All that charges and closes this breaker turns on one shaft. Lengths are in mm from the cam's middle, positive to the right.

- Spring crank: bore 22, from -66.55 to -47.5, with an 8 mm cross pin at -57, square to its arm.
- Two 6006 bearings: -44 to -31 and 31 to 44.
- Cam, -6.2 to 6.2; stop cam, 15.1 to 27.5; clutch disc, 47.5 to 60.2. All have 30 mm bores and square-ended keys, 8 x 7 x 12, opposite the crank's arm.
- Gear sleeve: bore 22, from 60.2 to 88.5.

Rings and spacers fill the gaps. An M8 screw and a 35 mm washer at the right end must clamp everything against the pinned crank.

The spring loads the crank's pin at -96 with up to 2,570 N. The toggle loads the cam with 2.6 kN, and the disc brings in 82 N m, or up to 160 N m at the charging motor's peak. Plan for 10,000 operations, indoors, and 1,500 shafts a year.

The spring hangs outside the left bearing, so the shaft is stressed most at the crank. Where the 22 mm seat begins, 2,570 N x 48.5 mm = 125 N m gives 119 MPa, before any notch effect. I choose heat-treated 42CrMo4, turned, ground to 30 mm h6 and phosphated.

For the clamping screw to press on the parts and not on the shaft, the 30 mm length ends at 59.9 mm, 0.3 mm inside the disc, and the shaft ends at 88 mm, 0.5 mm inside the sleeve. The M8 hole is 19.5 mm deep.

Both key seats lie on one side and are milled in one set-up, which keeps the cams and the disc in step. The first, from -10 to 31.5 mm, serves both cams. The second starts at 43.85 mm, so the right bearing sits on an almost full round. It runs out to the right, since its floor, 4 mm deep, is level with the 22 mm journal.

The crank's pin hole is drilled square to the key seats.

The model, in CadQuery:

```python
"""Cam shaft."""

import cadquery as cq

T_CAM = 12.7
T_CRANK = 19.05
GEAR_W = 15.5
END_PLAY = 0.1
KEY_W = 8
KEY_SEAT = 4
SHAFT_D = 30
PLATE_IN = 29
BIG_BEARING = (30, 55, 13)
HOUSING_LIP = 2
RING = 3.5
HOUSING_L = HOUSING_LIP + BIG_BEARING[2]
CAM_STACK = PLATE_IN + HOUSING_L + RING
CAM_KEY_SEATS = [(10.75, 41.5, 1, KEY_SEAT), (CAM_STACK + T_CAM / 2, 20, 1, KEY_SEAT)]
CRANK_SEAT_D = 22
DISC_FACE = CAM_STACK + T_CAM
SLEEVE_FLANGE = 12.5
WHEEL_X = DISC_FACE + SLEEVE_FLANGE + END_PLAY
SLEEVE_END = WHEEL_X + GEAR_W + 2 * END_PLAY


def key_seat(middle, length, side, depth):
    """A key's pocket in a shaft along z, on its +y or -y side."""
    return (
        cq.Workplane("XZ", origin=(0, side * (SHAFT_D / 2 - depth), middle))
        .slot2D(length, KEY_W, 90)
        .extrude(-side * (SHAFT_D / 2 + depth))
    )


start, end, edge = -CAM_STACK - T_CRANK, SLEEVE_END - 0.5, 0.5
shaft = (
    cq.Workplane("XZ")
    .polyline([
        (0, start),
        (CRANK_SEAT_D / 2 - edge, start),
        (CRANK_SEAT_D / 2, start + edge),
        (CRANK_SEAT_D / 2, -CAM_STACK),
        (SHAFT_D / 2, -CAM_STACK),
        (SHAFT_D / 2, DISC_FACE - 0.3),
        (CRANK_SEAT_D / 2, DISC_FACE - 0.3),
        (CRANK_SEAT_D / 2, end - edge),
        (CRANK_SEAT_D / 2 - edge, end),
        (0, end),
    ])
    .close()
    .revolve(360, (0, 0, 0), (0, 1, 0))
)
for seat in CAM_KEY_SEATS:
    shaft = shaft.cut(key_seat(*seat))

cross_hole = (
    cq.Workplane("YZ", origin=(0, 0, -CAM_STACK - T_CRANK / 2))
    .circle(8 / 2)
    .extrude(SHAFT_D, both=True)
)
end_hole = cq.Workplane("XY", origin=(0, 0, SLEEVE_END - 20)).circle(8 / 2).extrude(30)

result = shaft.cut(cross_hole).cut(end_hole)
```
